Each arm of a robot figure has a right-angled elbow, covered by a pink shell in two halves. A steel tube inside carries all the load.

From the elbow's centre, along both arm axes:
- the white sleeves of upper arm and forearm, 70 mm across outside, begin 37 mm out;
- the upper arm's socket is 19 mm deep and narrows from 65.8 mm across at its mouth to 65.2 mm at its floor; the forearm's bore is 66 mm;
- the steel tube, 25 mm across, turns from one axis to the other on a 50 mm radius, and in the right arm a cable with a 10 mm plug runs beside it;
- each sleeve is also bonded to the tube, the upper arm by a hub beyond its socket, the forearm by a bulkhead 62 mm out.

The shell closes round the tube after bending, covers both sleeves' ends, and holds the sleeves in line. Four halves per robot, 800 a year; we'd like a single mould.

If the shell is split in the plane of both arm axes, each half draws straight off a mould and closes round the bent tube from the side. Vacuum-formed ABS, 2 mm thick, is enough for a cover. The ball has twice the area of its mouth, so the sheet must start about 4 mm thick. The mould must be hollow and shape the outside, because the wall's thickness will vary and the cuffs' ends have only 0.1 mm all round in the upper arm's socket.

The middle is a ball of 37 mm radius. It is 4 mm wider than the sleeves, so it reads as a joint between them. Two equal cuffs, 65 mm across, run out to 55 mm from the centre. That puts 18 mm of each inside a sleeve, where it is bonded, and it ends 1 mm short of the socket's floor. The upper arm's socket leaves 0.1 mm all round at the cuff's end but 0.4 mm at its own mouth, which over 18 mm would let that sleeve tilt by nearly 2 degrees. The forearm's bore leaves 0.5 mm all round, which would let that sleeve tilt by 3 degrees. So the cuffs alone line up neither sleeve: hub and bulkhead centre them on the tube, and both sleeves must be held true while a gap-filling glue sets.

Because both cuffs are the same, a half fits either side of either arm, and one mould makes all four. Inside, the cuffs are 61 mm wide, with ample room for tube, cable and plug.

CAD program (FreeCAD, mm):

```python
"""Elbow half."""

import FreeCAD as App
import Part
from FreeCAD import Vector

SEAM = 0.18
ARM_WALL = 2
ELBOW_R = 37
CUFF_R = 32.5
CUFF_END = 55
Y = Vector(0, 1, 0)
Z = Vector(0, 0, 1)


def slab(x, y, z):
    """All that lies between those limits."""
    return Part.makeBox(x[1] - x[0], y[1] - y[0], z[1] - z[0], Vector(x[0], y[0], z[0]))


def elbow_body(wall=0):
    ball = Part.makeSphere(ELBOW_R - wall).rotated(Vector(), Z, 225)
    arm_y = Part.makeCylinder(CUFF_R - wall, CUFF_END - 4, Y * 10, Y)
    arm_x = arm_y.rotated(Vector(), Z, -90)
    return ball.fuse(arm_x).fuse(arm_y).removeSplitter()


outside = elbow_body().common(slab((-100, CUFF_END), (-100, CUFF_END), (SEAM / 2, 100)))
result = outside.cut(elbow_body(ARM_WALL)).removeSplitter()
Part.show(result)
```
